A pool robot sucks dirt up through two ports in the floor of its tray. Each port needs a flap that opens under suction and keeps the dirt in when the pump stops.

- Datum: the middle of three fixing points in a line, 42 mm apart. Each is a spigot 4.6 mm across and 0.8 mm high, under a screw with a 7 mm washer that stops on the spigot.
- The port lies in the same plane. It is 14 mm wide and 113 mm long, its middle is 12.2 mm from the line of screws, and its rim is 2.5 mm wide.
- A round wall stands 10 mm behind the line at its nearest.
- The flap opens by up to 50 degrees at about 1 L/s and falls shut by itself.
- Lifted out of the pool, it carries about 40 mm of water.
- Chlorinated water, sand.
- 200,000 a year, as two more in each robot shut its drains.

A hinge with a pin would jam with sand, so the flap is its own hinge: a plain sheet that bends beside its screws. EPDM stands chlorinated water and stays supple.

The sheet is 1 mm thick. The washers stop on 0.8 mm spigots, so they squeeze the rubber by a fifth and no more, however hard the screws are driven. Over the 14 mm port, 40 mm of water is 0.4 kPa, which bows the sheet by about 0.5 mm if the rubber's modulus is 5 MPa. It stays on its rim.

The outline is 28.2 x 119 mm. It covers the port by 3.5 mm at the free edge and 3 mm at each end, and reaches 5.5 mm behind the screws, clear of the wall. The three holes are 4.8 mm, an easy fit on the spigots. The corners have a 3 mm radius. A flat outline with round holes needs only a steel-rule die, with no mould.

CAD program (CadQuery, mm):

```python
"""Intake flap."""

import cadquery as cq

SPIGOT = 4.6
INTAKE_X = 85
INTAKE_W = 14
INTAKE_L = 113
FLAP_SCREW_X, FLAP_SCREW_PITCH, INTAKE_T = 72.8, 42, 1
INTAKE_FLAP = (FLAP_SCREW_X - 5.5, INTAKE_X + INTAKE_W / 2 + 3.5, INTAKE_L + 6)  # from x, to x, length

x0, x1, long = INTAKE_FLAP
flap = (
    cq.Workplane("XY")
    .moveTo((x0 + x1) / 2 - FLAP_SCREW_X, 0)
    .rect(x1 - x0, long)
    .extrude(INTAKE_T)
    .edges("|Z")
    .fillet(3)
    .faces(">Z")
    .workplane(origin=(0, 0, INTAKE_T))
    .pushPoints([(0, -FLAP_SCREW_PITCH), (0, 0), (0, FLAP_SCREW_PITCH)])
    .hole(SPIGOT + 0.2)
)

result = flap
```
